- Cross beam that carries both front castors of a vehicle and swings on a central pin, so that both stay loaded on an uneven floor.
- Datum: the pin's axis, lengthwise in the vehicle, 105 mm above the floor.
- Lugs hold the pin; their inner faces are 84 mm apart. Two flanged bushes, 20 × 23 × 21.5, flange 1.5 thick, with a radius of up to 1.5 under it.
- Castors: 102 mm high, swivels 220 mm to each side, top plates 100 × 85 with four M8 holes at 80 × 60, the longer side across the vehicle.
- A flat platform lies 23 mm above the axis. At 112 mm to each side the beam passes through openings 90 wide, reaching 22 mm below the axis.
- Swing: at least 1.5° each way, with a stop.
- Load: 1.8 kN a castor, its contact up to 250 mm from the pin.
- 200 a year; light.

Height is the problem. A 30 mm bar laid on 102 mm castors would reach 132 mm, above the platform's underside at 128 mm. So I mill a 12 mm rebate under each end, from 165 mm outward. The castors then sit 3 mm below the pin's axis, and the bar's top has 8 mm of air. Its ends meet the platform at 1.7°, which makes the stop.

The bar is 6061-T6, 540 × 80 × 30 mm. It weighs 2.9 kg; steel would weigh 8.3 kg.

The weakest section is at the 23 mm bore. There 1,800 N × 250 mm = 450 N m, and 80 × (30³ - 23³)/(6 × 30) = 6,590 mm³, so the stress is 68 MPa, about a quarter of the alloy's yield.

The bore's mouths are chamfered 1.5 mm so that the bush flanges lie flat. Eight M8 threads run through the full 18 mm of the ends.

The part in CadQuery (millimetres):

```python
"""Castor beam."""

import cadquery as cq

FRONT_CASTOR_Y = 220
FRONT_CASTOR_HIGH = 102
FRONT_CASTOR_PITCH = (60, 80)
ROCKER_BUSH_D = 23
BUSH_CHAMFER = 1.5  # at the mouth of its seat; clears the radius under the flange of an ISO 3547 bush
SWAY_Z, SWAY_Y, SWAY_W, SWAY_H, SWAY_REBATE_Y = 105, 270, 80, 30, 165


def shifted(points, by):
    return [(x + by[0], y + by[1]) for x, y in points]


def grid(pitch, centre=(0, 0)):
    return shifted([(a * pitch[0] / 2, b * pitch[1] / 2) for a in (-1, 1) for b in (-1, 1)], centre)


SWAY_SCREWS = [p for s in (1, -1) for p in grid(FRONT_CASTOR_PITCH[::-1], (s * FRONT_CASTOR_Y, 0))]

rebates = (
    cq.Workplane("XY", origin=(0, 0, -SWAY_H / 2))
    .pushPoints([(s * SWAY_Y, 0) for s in (1, -1)])
    .rect(2 * (SWAY_Y - SWAY_REBATE_Y), SWAY_W)
    .extrude(FRONT_CASTOR_HIGH - SWAY_Z + SWAY_H / 2)
)
bush_seat = cq.Workplane("XZ").circle(ROCKER_BUSH_D / 2).extrude(SWAY_W / 2, both=True)

beam = (
    cq.Workplane("XY")
    .box(2 * SWAY_Y, SWAY_W, SWAY_H)
    .cut(rebates)
    .cut(bush_seat)
    .edges("%CIRCLE")
    .chamfer(BUSH_CHAMFER)
)
beam = beam.faces(">Z").workplane(origin=(0, 0, 0)).pushPoints(SWAY_SCREWS).hole(8)

result = beam
```
